Switchgear of about 8 kg is built up on a plate outside a cart's control box, then put in through the door opening, 770 x 290 mm.

Positions in mm from the box's middle, right and up:
- Four M6 standoffs at 326 and -346, up and down 128.
- M5 screws for a level rail: 340 apart round (65, 80).
- For an upright rail: 260 apart round (285, 0).
- For four devices, one screw above and one below each middle: inverter (-180, 0), 190 apart; resistor (-320, 0), 190; transformer (-30, -70), 112; radio receiver (130, -70), 105.
- An earth screw, M5, at (230, -125).

The plate must conduct to earth at every device. The cart shakes over rail joints. There is no access behind the plate once it is in. 60 a year.

Since nobody can reach behind it, every device screw goes into a thread in the plate. That sets the thickness: 5 mm gives an M5 screw six turns, and the plate stays stiff between standoffs 672 mm apart.

The door opening sets the height. At 284 mm the plate passes through 290 mm with 3 mm to spare above and below. It is 700 mm wide, centred 10 mm left of the box's middle like its standoffs, which lie 14 mm inside its edges. Corners are rounded to 5 mm.

I use S235 sheet, laser cut, then drilled and tapped in 13 places: four for the rails, eight for the devices and one for earth. The four standoff holes are 6.6 mm clearance.

The finish is zinc, not paint, so that each device and the earth screw meet conducting metal without scraping.

CAD program (CadQuery, mm):

```python
"""Mounting plate."""

import cadquery as cq

CLEAR = {4: 4.5, 5: 5.5, 6: 6.6, 8: 9, 10: 11, 12: 13.5, 16: 17.5, 24: 25}  # clearance holes by thread
BASE_W, BASE_H, BASE_T, BASE_U = 700, 284, 5, -10
STANDOFFS = [(BASE_U + s * (BASE_W / 2 - 14), t * (BASE_H / 2 - 14)) for s in (1, -1) for t in (1, -1)]
DIN_END = 10
GEAR_RAIL, GEAR_RAIL_L, TERMINAL_RAIL, TERMINAL_RAIL_L = (65, 80), 360, (285, 0), 280
BASE_GEAR = {  # middle, width, height, depth, screws apart; a fan in the box's left side blows over the resistor, which stands 57 mm from the inverter
    "Inverter": ((-180, 0), 105, 170, 135, 190), "Transformer": ((-30, -70), 85, 90, 92, 112), "Radio receiver": ((130, -70), 120, 85, 48, 105),
    "Braking resistor": ((-320, 0), 60, 165, 30, 190)}
EARTH_STUD = (230, -125)
STANDOFF_THREAD = 6
BASE_TAPS = [
    *[(GEAR_RAIL[0] + s * (GEAR_RAIL_L / 2 - DIN_END), GEAR_RAIL[1]) for s in (1, -1)], *[(TERMINAL_RAIL[0], s * (TERMINAL_RAIL_L / 2 - DIN_END)) for s in (1, -1)],
    *[(u, v + s * apart / 2) for (u, v), _, _, _, apart in BASE_GEAR.values() for s in (1, -1)], EARTH_STUD]

plate = (
    cq.Workplane("XY")
    .center(BASE_U, 0)
    .rect(BASE_W, BASE_H)
    .extrude(BASE_T)
    .edges("|Z")
    .fillet(5)
)
standoff_holes = cq.Workplane("XY").pushPoints(STANDOFFS).circle(CLEAR[STANDOFF_THREAD] / 2).extrude(BASE_T)
tap_holes = cq.Workplane("XY").pushPoints(BASE_TAPS).circle(2.5).extrude(BASE_T)

result = plate.cut(standoff_holes).cut(tap_holes)
```
